A pool robot's hull fills with water and must empty itself when lifted out. This part closes one drain opening in the hull while the pump runs.

- Hull wall: 2.5 mm thick. Datum: midway between two 4.2 mm holes, 16 mm apart, on the outer face.
- Opening: two windows, each 26 mm wide, from 7 to 23 mm and from 26 to 43 mm from the datum.
- Suction inside the hull: up to 3 kPa. It must hold the part shut.
- Once lifted, a water head of about 100 mm must open it wide.
- Room on the outer face: 34 mm wide, from 8 mm behind the datum to 48 mm ahead; 16 mm free outward.
- Room behind the wall at the holes: 4 mm, up to the filter basket.
- Chlorinated water; fitted by hand without tools.
- 240,000 a year.

Suction has to close it and a small head has to open it, so it is a soft flap lying outside the wall. EPDM stands up to pool water and bends without a separate hinge.

The sheet is 32 × 52 × 1.5 mm and laps the windows by 3 mm at the sides and the free end. Over the 17 mm span, 3 kPa makes it sag about 1 mm (E taken as 5 MPa), which the lap tolerates.

A groove 0.6 mm deep runs across it between the holes and the windows. The 0.9 mm left there has (0.9/1.5)³, about a fifth, of the sheet's bending stiffness, so the flap folds on that line.

Two 4 mm plugs are moulded on. Their 5.6 mm heads are wetted, pressed through the 4.2 mm holes with a thumb from outside, and spread behind the wall; the tips are too short to be pulled from inside. Each head is squeezed by a quarter of its width on the way, so the thumb's force is to be tried on the first mouldings. They strip out of the mould because the rubber gives.

CAD program (FreeCAD, mm):

```python
"""Drain flap. Lies outside its window: suction shuts it, and the water's weight opens it when the robot is lifted.
The origin is the middle of the sheet, on the face that meets the wall; z points into the hull.
The brief's datum, midway between the holes, is at (0, 20, 0), and the windows lie from there toward -y."""

import FreeCAD as App
import Part
from FreeCAD import Vector

WALL = 2.5
PLUG_D = 4
FLAP_W, FLAP_L, FLAP_T, FLAP_PLUGS = 32, 52, 1.5, ((-8, 20), (8, 20))


def prism(span, points):
    """A polygon of (y, z) drawn along x."""
    spots = [Vector(span[0], y, z) for y, z in points]
    face = Part.Face(Part.makePolygon(spots + spots[:1]))
    return face.extrude(Vector(span[1] - span[0], 0, 0))


def plug(at, through):
    """A press-through plug of a soft piece, standing on z = 0."""
    r = PLUG_D / 2
    x, y = at
    shank = Part.makeCylinder(r, through + 0.5, Vector(x, y, -0.5))
    collar = Part.makeCylinder(r + 0.8, 0.6, Vector(x, y, through))
    tip = Part.makeCone(r + 0.8, 1, 2.2, Vector(x, y, through + 0.6))
    return shank.multiFuse([collar, tip])


flap = Part.makeBox(FLAP_W, FLAP_L, FLAP_T, Vector(-FLAP_W / 2, -FLAP_L / 2, -FLAP_T))
corners = [e for e in flap.Edges if abs(e.CenterOfMass.z + FLAP_T / 2) < 1e-6]
flap = flap.makeFillet(5, corners)
flap = flap.cut(prism((-20, 20), [(13.5, -FLAP_T), (14.2, 0.6 - FLAP_T), (15.2, 0.6 - FLAP_T), (15.9, -FLAP_T)]))
flap = flap.multiFuse([plug(at, WALL) for at in FLAP_PLUGS]).removeSplitter()

result = flap
Part.show(result)
```
